- One sheet of the iron core in a small outer-rotor motor. 28 sheets make a core about 10 mm long; 84,000 a year.
- Inside: an aluminium seat Ø21.95 with one flat, 10.475 from the axis, which must stop the core from turning. Peak torque 0.94 N m.
- Outside: 22 rotor magnets with their faces on Ø42.6.
- Winding: 24 coils, each of 11 turns of 0.6 mm wire, wound in place through the slot mouths. The slots get 0.15 mm of insulation first.
- Field at the gap: about 0.6 T averaged over a 6 mm pole pitch, alternating at 550 Hz.
- The finished core has to hold together without screws or rivets.

At 550 Hz eddy currents call for thin sheet, and 84,000 pieces a year pay for a progressive die. I use M270-35A, 0.35 thick, coated with bonding varnish. Baking turns 28 sheets into one core, 9.8 long.

The outside is Ø42, which leaves a 0.3 air gap. Each of the 24 teeth gathers nearly a whole pole: 0.6 × 6 / 2.2 = 1.6 T in a 2.2 wide tooth, close to what the steel carries well. The ring behind the teeth is 2 wide and sees about half that.

Parallel teeth leave slots of 15.7 mm². Two half coils put 22 wires in each, 6.2 mm² of copper, a fill of 40% that can still be wound. The mouth is 1.4, or 1.1 after coating, so the 0.6 wire passes.

The Ø22 bore has a flat 10.5 from the axis, which keys every sheet on its seat.

CAD program (CadQuery, mm):

```python
"""Stator lamination."""

import math
import cadquery as cq

LEAD = 0.3
SLOTS = 24
LAMINATION_T = 0.35
STATOR_D = 42
STATOR_BORE = 22
STATOR_FLAT = 0.5
SLOT_ROOT_D = 26
TOOTH_W, SHOE_T, SLOT_MOUTH = 2.2, 0.7, 1.4


def stator_slot():
    """One slot with its mouth, about +x, between two teeth with parallel sides."""
    root_r = SLOT_ROOT_D / 2
    shoe_r = STATOR_D / 2 - SHOE_T

    def corner(r, side):
        angle = math.pi / SLOTS - math.asin(TOOTH_W / 2 / r)
        return (r * math.cos(angle), side * r * math.sin(angle))

    mouth = (
        cq.Workplane("XY")
        .center(STATOR_D / 2, 0)
        .rect(4 * SHOE_T, SLOT_MOUTH)
        .extrude(LAMINATION_T)
    )
    return (
        cq.Workplane("XY")
        .moveTo(*corner(root_r, -1))
        .threePointArc((root_r, 0), corner(root_r, 1))
        .lineTo(*corner(shoe_r, 1))
        .threePointArc((shoe_r, 0), corner(shoe_r, -1))
        .close()
        .extrude(LAMINATION_T)
        .edges("|Z")
        .fillet(LEAD)
        .union(mouth)
    )


def stator_bore():
    flat = (
        cq.Workplane("XY", origin=(STATOR_BORE / 2 - STATOR_FLAT, 0, 0))
        .box(STATOR_BORE, STATOR_BORE, LAMINATION_T, centered=(False, True, False))
    )
    return cq.Workplane("XY").circle(STATOR_BORE / 2).extrude(LAMINATION_T).cut(flat)


slot = stator_slot().val()
slots = (
    cq.Workplane("XY")
    .polarArray(0, 180 / SLOTS, 360, SLOTS)
    .eachpoint(lambda loc: slot.moved(loc))
)

lamination = (
    cq.Workplane("XY")
    .circle(STATOR_D / 2)
    .extrude(LAMINATION_T)
    .cut(stator_bore())
    .cut(slots)
)

result = lamination
```
